The right front corner of a laser cutter's bed needs a visible face, with a coloured strip mounted on it.

Coordinates: x from the machine's centre plane, y rearward from the door front, z from the floor. On the inner side, a front box has its wall at x = 808 mm. Behind that wall, bed bosses stand at x = 810 mm with M6 threads at y = 140 and 200, z = 250 and 585 mm. This part is clamped in that gap. The side cover's flank is at x = 1160 mm and begins at y = 252 mm, with its top at z = 770 mm. A separate wrap, joined behind, will close the top, flank and bottom. The table's frame crosses x = 808 mm from y = 232 mm rearward, at z = 685 to 745 mm. The bed's end plate has its front at y = 62 mm and reaches out to x = 1097 mm.

The strip is 66 × 492 mm and 15 mm deep, centred at x = 847, z = 456 mm. Its three M4 screws enter from behind, at the centre and 200 mm above and below. Nothing may stand ahead of the doors. 300 a year.

The 2 mm gap between box and bosses sets the sheet: 2 mm DC01, laser-cut and folded. One piece makes both the hidden side and the visible face, so no seam shows beside the doors.

The hidden side runs back to y = 228 mm, 4 mm short of the table's frame, and has four 6.6 mm holes for the boss screws. The front stands at y = 20 mm, so the 15 mm strip on it ends 5 mm behind the door plane. Its first 100 mm are flat, which gives the 66 mm strip a level seat with three 4.5 mm holes.

At x = 908 mm the face bends back by 11°. Over the remaining 252 mm that is 252 × tan 11° = 49 mm, so the outer corner of the bed is drawn back from people who walk round it with a sheet. The back of the face still clears the bed's end plate by 3 mm.

The face runs from z = 140 to 772 mm. Its two outer corners have a 40 mm radius. Seven slots, 78 × 9 mm, sit low on the swept part.

CAD program (FreeCAD, mm):

```python
"""Right corner face."""

import math

import FreeCAD as App
import Part
from FreeCAD import Vector

SHEET = 2
CLEAR = {3: 3.4, 4: 4.5, 5: 5.5, 6: 6.6, 8: 9, 10: 11, 12: 13.5}


def grid(us, vs):
    return [(u, v) for u in us for v in vs]


def pair(half, middle=0):
    return (middle - half, middle + half)


def row(count, pitch, middle=0):
    return [middle + (k - (count - 1) / 2) * pitch for k in range(count)]


BOSS_Y, BOSS_Z = 170, (250, 585)
BOSS_HOLES = grid(pair(30, BOSS_Y), BOSS_Z)
FLANK_X = 1160
FRONT_X = 808
CHEEK_Y = 228
CORNER_Z, CORNER_R, CORNER_Y, CORNER_CREASE_X, CORNER_SWEEP = (140, 772), 40, (20, 250), 908, 11
VENT = (78, 9)
VENT_X = 1035
VENT_Z = row(7, 24, 286)
STRIP_X = 847
STRIP_Z = 456
STRIP_HOLES = row(3, 200)


def upright_edges(shape, spots):
    """The upright edges that stand at these (x, y) spots."""
    return [e for e in shape.Edges
            if any(math.hypot(e.CenterOfMass.x - x, e.CenterOfMass.y - y) < 0.01 for x, y in spots)]


def slot(length, width, v):
    """A cutter for a slot along x, centred at (0, v), through a sheet whose face is z = 0."""
    r = width / 2
    half = length / 2 - r
    a, b = Vector(-half, v - r, SHEET), Vector(half, v - r, SHEET)
    c, d = Vector(half, v + r, SHEET), Vector(-half, v + r, SHEET)
    wire = Part.Wire([
        Part.LineSegment(a, b).toShape(),
        Part.Arc(b, Vector(half + r, v, SHEET), c).toShape(),
        Part.LineSegment(c, d).toShape(),
        Part.Arc(d, Vector(-half - r, v, SHEET), a).toShape(),
    ])
    return Part.Face(wire).extrude(Vector(0, 0, -3 * SHEET))


def swept(x):
    """How far back the corner's front lies at x."""
    return CORNER_Y[0] + (x - CORNER_CREASE_X) * math.tan(math.radians(CORNER_SWEEP))


def make_right_corner_face():
    sweep = math.radians(CORNER_SWEEP)
    front_y = CORNER_Y[0]

    # Bent sheet: outer face first, then back along the inner face
    outer = [(FRONT_X, front_y), (CORNER_CREASE_X, front_y)]
    inner = [(CORNER_CREASE_X - SHEET * math.tan(sweep / 2), front_y + SHEET),
             (FRONT_X + SHEET, front_y + SHEET)]
    path = [
        (FRONT_X, CHEEK_Y),
        *outer,
        (FLANK_X, swept(FLANK_X)),
        (FLANK_X - SHEET * math.sin(sweep), swept(FLANK_X) + SHEET * math.cos(sweep)),
        *inner,
        (FRONT_X + SHEET, CHEEK_Y),
    ]
    points = [Vector(x, y, CORNER_Z[0]) for x, y in path]
    profile = Part.Face(Part.makePolygon(points + points[:1]))
    p = profile.extrude(Vector(0, 0, CORNER_Z[1] - CORNER_Z[0]))
    p = p.makeFillet(2 * SHEET, upright_edges(p, outer))
    p = p.makeFillet(SHEET, upright_edges(p, inner))

    # Rounded corners at the flank
    p = p.makeFillet(CORNER_R, [e for e in p.Edges if e.CenterOfMass.x > FLANK_X - 1 and e.Length < 2 * SHEET])

    # Vents in the swept face
    slant = App.Placement(
        Vector(VENT_X, swept(VENT_X), 0),
        App.Rotation(Vector(0, 0, 1), CORNER_SWEEP) * App.Rotation(Vector(1, 0, 0), 90),
    )
    cutters = [slot(*VENT, z).transformed(slant.toMatrix()) for z in VENT_Z]

    # Strip and boss holes
    for v in STRIP_HOLES:
        cutters.append(Part.makeCylinder(CLEAR[4] / 2, 3 * SHEET,
                                         Vector(STRIP_X, front_y - SHEET, STRIP_Z + v), Vector(0, 1, 0)))
    for y, z in BOSS_HOLES:
        cutters.append(Part.makeCylinder(CLEAR[6] / 2, 3 * SHEET,
                                         Vector(FRONT_X - SHEET, y, z), Vector(1, 0, 0)))
    return p.cut(cutters)


result = make_right_corner_face()
Part.show(result)
```
